- Needed: 400 a year, for an air-driven grinding spindle.
- The part clamps two bearing inner rings and their spacer against a shoulder on the spindle.
- Datum: rear face of the rear inner ring, which reaches from 12 to 17 mm diameter. The outer ring beyond it stands still and must not be touched.
- The spindle has an M12 × 1 thread from 0 to 5 mm behind the datum. A gear carrier turning with the spindle begins at 5.
- A fixed ring with a 24 mm bore surrounds the same space. The tightening tool has to reach in through it from the rear.
- Tightened to 10 Nm, which gives about 5 kN; secured with thread compound and undone at bearing changes.
- Runs in gear grease at 5,200 rpm.

The tool must enter a 24 mm hole, so slots or a hook spanner are awkward; a hexagon and a socket are simple. At 16 mm across flats the corners measure 18.5 mm, which leaves 2.7 mm all round for the socket's wall.

Starting from hexagon bar of 42CrMo4, the nut needs only turning. Its thread and bearing face are cut in one chucking, so the face stands square to the thread and does not bend the spindle.

Both ends are bevelled down to a round face of 16 mm. That keeps the contact on the inner ring, which ends at 17. The length is 4.5 mm, half a millimetre short of the carrier. Spread over a thread cylinder of π × 12 × 4.5 = 170 mm², the 5.2 kN comes to about 31 MPa.

The part in CadQuery (millimetres):

```python
"""Locknut."""

import math
import cadquery as cq

SPINDLE_BEARING = (12, 28, 8)  # 7001, back to back; spacers of equal length give their preload
LOCKNUT_AF, LOCKNUT_L = 16, 4.5  # M12 x 1


def tan(degrees):
    return math.tan(math.radians(degrees))


LOCK_THREAD_D = SPINDLE_BEARING[0]
LOCKNUT_D = LOCKNUT_AF + 3
LOCKNUT_BEVEL = (LOCKNUT_D - LOCKNUT_AF) / 2 * tan(30)

hexagon = (
    cq.Workplane("XY")
    .polygon(6, LOCKNUT_AF / math.cos(math.radians(30)))
    .extrude(LOCKNUT_L)
)

nut = (
    cq.Workplane("XZ")
    .polyline([
        (LOCK_THREAD_D / 2, 0),
        (LOCKNUT_AF / 2, 0),
        (LOCKNUT_D / 2, LOCKNUT_BEVEL),
        (LOCKNUT_D / 2, LOCKNUT_L - LOCKNUT_BEVEL),
        (LOCKNUT_AF / 2, LOCKNUT_L),
        (LOCK_THREAD_D / 2, LOCKNUT_L),
    ])
    .close()
    .revolve(360, (0, 0, 0), (0, 1, 0))
    .intersect(hexagon)
)

result = nut
```
